Rectifier modules stand side by side in a rack shelf. This part stands between two of them, or beside the last one, and leads them straight to their rear connectors.

Sizes in mm; x runs to the rear from the shelf's rear edge (front negative), z up from its underside.

- Modules are 101.6 wide and 104.4 apart; total side play must stay under 1.2.
- They ride at z 2.73. Their lower rear corners taper 1.6 a side over the last 8, up to 7 above the riding face.
- The floor's top is z 1.21, from x −305 to −68.5. A strip 1.52 thick covers it from x −305 to −255.
- Slots of 10.6 × 2.2 go through at x −285, −185 and −85; nothing may stand out below z 0.
- A 6 mm screwdriver passes lengthwise above the part, centred on z 16.
- 6,000 a year.

Neighbouring modules leave 104.4 − 101.6 = 2.8 mm between them. A 1.9 mm steel plate on edge fills that to 0.9 mm of play.

At 6,000 a year a blanking die pays, so the guide is one flat blank with no bends. Three 10 mm tenons locate it in the floor for welding. They end 0.2 mm above the underside, so nothing stands proud. Its lower edge rests on the strip in front and steps down to the floor 0.5 mm behind it.

The top edge is 2.5 mm above the riding face at the front, with a sloped nose. From x −146 it rises from 3.8 to 5.5 mm at the rear. It stays below the 7 mm high tapers, so they can gather the module in. Its highest point, z 8.2, also leaves the screwdriver free. Nickel goes on after welding.

The part in FreeCAD (millimetres):

```python
"""Bay guide."""

import FreeCAD as App
import Part
from FreeCAD import Vector

T = 1.21
FRONT, SEAM = -305, -68.5  # front and rear ends of the floor
SILL_T = 1.52
SILL_END = -255
FLOOR = T + SILL_T  # the modules' riding face, level with the top of the strip
GUIDE_T = 1.9
TENONS, TENON = (-285, -185, -85), 10

front, heel, step, end = FRONT + 1, SILL_END + 0.5, -146, SEAM - 2
profile = [(front, FLOOR), (heel, FLOOR), (heel, T), (end, T), (end, FLOOR + 5.5), (step, FLOOR + 3.8), (step, FLOOR + 2.5),
           (front + 3, FLOOR + 2.5), (front, FLOOR + 1.5)]
points = [Vector(x, -GUIDE_T / 2, z) for x, z in profile]
guide = Part.Face(Part.makePolygon(points + points[:1])).extrude(Vector(0, GUIDE_T, 0))
tenons = [
    Part.makeBox(TENON, GUIDE_T, FLOOR - 0.2, Vector(x - TENON / 2, -GUIDE_T / 2, 0.2))
    for x in TENONS
]

result = guide.multiFuse(tenons).removeSplitter()
Part.show(result)
```
